A belt idler turns on two ball bearings between two plates, and this pin is its fixed axle. All positions are from the idler's middle.

- Bearings 10 × 22 × 6, pressed in from the idler's ends at ±9.5 mm. A 7 mm wide land separates their outer rings. Inner rings are 14 mm across.
- A loose spacer, 3.4 mm long with a 10.2 mm bore, stands outside each bearing.
- Window walls at ±13.1 mm.
- Beyond the walls, half-round seats for an 8 mm pin run out to ±20 mm, one half in each plate. The plates are screwed together over them.
- The belt turns about 100° and pulls up to 200 N, its set tension included.
- Pressing the bearings home must not load their balls.
- 1,000 a year.

The belt's two pulls add up to 2 × 200 × sin 50° = 306 N, so about 150 N a bearing. Each acts about 10 mm from the middle of its seat: 1,500 N mm on a 10 mm section is 15 MPa. C45 without hardening will do.

The pin is turned from both ends in three steps. A 13 mm collar in the middle is 6.8 mm long, 0.2 mm less than the land between the outer rings. The outer rings therefore meet their land first, and the inner rings are never squeezed against the collar.

The bearing length is 9.99 mm in diameter and 26 mm long overall, which leaves 0.1 mm to each window wall and keeps the pin from wandering. The 7.96 mm ends lie in the half-round seats, so it needs no thread or clip: lift one plate off and the whole idler comes out.

The model, in FreeCAD:

```python
"""Idler pin. Its collar floats between the two inner rings, and its shoulders stand between the window's walls."""

import FreeCAD as App
import Part
from FreeCAD import Vector

SLIP = 0.04
BEARING_FIT = 0.01
LEAD_IN = 0.4
END_FLOAT = 0.2
NOSE_W = 26
IDLER_L = 19
IDLER_BEARING = (10, 22, 6)
PIN_COLLAR_D, PIN_END_D, PIN_L = 13, 8, 40  # the pin's ends lie half in each of the two plates
PIN_COLLAR_L = IDLER_L - 2 * IDLER_BEARING[2] - END_FLOAT


def turned(corners):
    """Revolves corners (radius, z) about z."""
    points = [Vector(r, 0, z) for r, z in corners]
    face = Part.Face(Part.makePolygon(points + points[:1]))
    return face.revolve(Vector(0, 0, 0), Vector(0, 0, 1), 360)


def sleeve(bore, d, z0, z1, edge=LEAD_IN):
    """A tube, or a rod if bore is 0, with its outer edges chamfered."""
    return turned([(bore / 2, z0), (d / 2 - edge, z0), (d / 2, z0 + edge), (d / 2, z1 - edge), (d / 2 - edge, z1), (bore / 2, z1)])


pin = sleeve(0, PIN_END_D - SLIP, -PIN_L / 2, PIN_L / 2)
shoulders = sleeve(0, IDLER_BEARING[0] - BEARING_FIT, -NOSE_W / 2, NOSE_W / 2)
collar = Part.makeCylinder(PIN_COLLAR_D / 2, PIN_COLLAR_L, Vector(0, 0, -PIN_COLLAR_L / 2))

result = pin.fuse(shoulders).fuse(collar).removeSplitter()
Part.show(result)
```
